- Carries one motor of a four-rotor aircraft, and must come off alone after a crash.
- Datum: the aircraft's centre, on the arm's top face, x outward, mm.
- Root: held between two flat plates that reach to x = 43.5, with M3 screws at x = 11 and 33.5. The plates are 5 apart. Four arms meet at the centre, 90° apart.
- Motor at x = 165: base 25 across, four M3 x 6 screws from below on a 19 circle at 45° to the arm. Their threads in the base are 4 deep.
- The motor's shaft end, with an 8 mm washer, hangs 2.7 below the top face. Above the washer an 8.5 mm cup, which turns with the shaft, reaches 0.25 below that face.
- A lead guard 10 wide is taped on top from x = 74 to 138.
- Loads: 25 N lift and 0.31 N m about the shaft. A hard landing puts 0.76 J into one arm.
- As light as these allow; 8,000 a year.

Bending is greatest at the outer root screw and falls to nothing at the motor, so the section should follow. I rout the arm from 5 mm 7075-T6 sheet, which fills the gap between the plates, and anodise it.

The root is 14.5 mm wide and keeps its full depth, with a 12 x 7 mm window between the screws to save weight. At 25 N the section through the outer hole bears 25 x 131.5 / 47 = 70 MPa. From 74 to 146 mm a pocket in the underside widens from 4.4 to 11.5 mm under a 1.5 mm skin. The arm then springs along its length in a landing, and the smooth top still takes the guard's tape. A ball-milled groove ramps into the pocket from 50 mm, so its end is no notch.

The head is about 25 mm across at its widest, like the motor base. It is recessed to a 2 mm floor, so a 6 mm screw engages 4 mm. A 9 mm hole clears the shaft's washer, and the cup above it by 0.25 mm all round. The root ends in a 90° point, which lets four arms butt together.

CAD program (build123d, mm):

```python
"""Arm. Drawn underside up."""

from math import cos, radians, sin, sqrt
from build123d import *

WHEELBASE = 330
MOTOR_R = WHEELBASE / 2
ARM_ANGLES = (-45, 45, 135, 225)  # front left, rear left, rear right, front right
ARM_T = 5
M3_CLEAR = 3.2
ARM_W = 14.5
ARM_ROOT = 0.1  # the four roots butt at the middle
ARM_SCREWS = (11, 33.5)  # along the arm
ARM_FLARE, ARM_HEAD, ARM_HEAD_W, ARM_WAIST_W = 143, 153, 25, 21
ARM_SHOULDER, ARM_TIP, ARM_TIP_W = 174, 182, 8
SHAFT_WAY_D, ROOT_WINDOW_L, ROOT_WINDOW_W = 9, 12, 7  # room for the shaft's washer, and a window that lightens the root
CHANNEL, CHANNEL_SKIN = [(74, 4.4), (146, 11.5)], 1.5  # radius and width of each end
RUN_OUT, RUN_OUT_D, RUN_OUT_SKIN = (50, 82), 5, CHANNEL_SKIN + 0.2  # a ball mill's groove leads into the pocket, so that its end is no notch
HEAD_SKIN, HEAD_RIM, POCKET_R = 2, 1.5, 2.2
STACK_PITCH = 30.5  # places the root window, 30.5 / sqrt(2) = 21.6 along the arm
MOTOR_PCD = 19


def rounded(corners):
    """A face through corners (x, y) or (x, y, radius)."""
    with BuildSketch() as face:
        Polygon(*[c[:2] for c in corners], align=None)
        for x, y, r in (c for c in corners if len(c) == 3):
            fillet(face.vertices().sort_by_distance((x, y, 0))[0], r)
    return face.sketch if face.face().normal_at().Z > 0 else Sketch([-face.face()])


def both_sides(half):
    """The corners of an outline that is symmetric about x = 0."""
    return half + [(-c[0], *c[1:]) for c in reversed(half) if c[0]]


def on_arm(angle, r, v=0):
    """The point r along the arm at that angle and v to its left."""
    a = radians(angle)
    return r * cos(a) - v * sin(a), r * sin(a) + v * cos(a)


def aimed(at, along, across):
    """A place with its z along one way and its x nearest to another."""
    return Plane(at, x_dir=Vector(along).cross(Vector(across)).cross(Vector(along)), z_dir=along).location


MOTOR_HOLES = [on_arm(a, MOTOR_PCD / 2) for a in ARM_ANGLES]


def arm_outline():
    half = [(0, ARM_ROOT, 2), (ARM_W / 2, ARM_ROOT + ARM_W / 2, 2), (ARM_W / 2, ARM_FLARE, 18), (ARM_HEAD_W / 2, ARM_HEAD, 3),
            (ARM_WAIST_W / 2, MOTOR_R - 1, 15), (ARM_HEAD_W / 2, ARM_SHOULDER, 2), (ARM_TIP_W / 2, ARM_TIP, 2)]
    return rounded([(r, v, *rest) for v, r, *rest in both_sides(half)])


def arm_window():
    with BuildSketch() as window:
        with Locations((STACK_PITCH / sqrt(2), 0)):
            SlotOverall(ROOT_WINDOW_L, ROOT_WINDOW_W)
    return window.sketch


def arm_pockets():
    """The channel, and the recess for the motor's screws, each with the skin that it leaves."""
    channel = [(wide / 2, r) for r, wide in CHANNEL]
    head = [(CHANNEL[1][1] / 2, CHANNEL[1][0] + HEAD_RIM), (ARM_HEAD_W / 2 - HEAD_RIM, ARM_HEAD + HEAD_RIM), (ARM_WAIST_W / 2 - HEAD_RIM, MOTOR_R - 1),
            (ARM_HEAD_W / 2 - HEAD_RIM, ARM_SHOULDER - 1), (ARM_TIP_W / 2 - 0.5, ARM_TIP - HEAD_RIM)]
    return [(rounded([(r, v, POCKET_R) for v, r in both_sides(half)]), skin) for half, skin in ((channel, CHANNEL_SKIN), (head, HEAD_SKIN))]


def arm_run_out():
    """What the ball mill sweeps as it ramps down from the underside into the channel."""
    start, end = Vector(RUN_OUT[0], 0, ARM_T + RUN_OUT_D / 2), Vector(RUN_OUT[1], 0, RUN_OUT_SKIN + RUN_OUT_D / 2)
    with BuildPart() as groove:
        with BuildSketch(Plane(aimed(end, start - end, (0, 0, 1)))):
            with Locations((ARM_T / 2, 0)):
                SlotCenterToCenter(ARM_T, RUN_OUT_D)
        extrude(amount=(start - end).length + 1)
    return groove.part


with BuildPart() as arm:
    extrude(arm_outline(), ARM_T)
    extrude(arm_window(), ARM_T, mode=Mode.SUBTRACT)
    for pocket, skin in arm_pockets():
        extrude(Plane.XY.offset(skin) * pocket, ARM_T, mode=Mode.SUBTRACT)
    add(arm_run_out(), mode=Mode.SUBTRACT)
    with Locations([(r, 0) for r in ARM_SCREWS] + [(MOTOR_R + x, y) for x, y in MOTOR_HOLES]):
        Hole(M3_CLEAR / 2)
    with Locations((MOTOR_R, 0)):
        Hole(SHAFT_WAY_D / 2)

result = arm.part
```
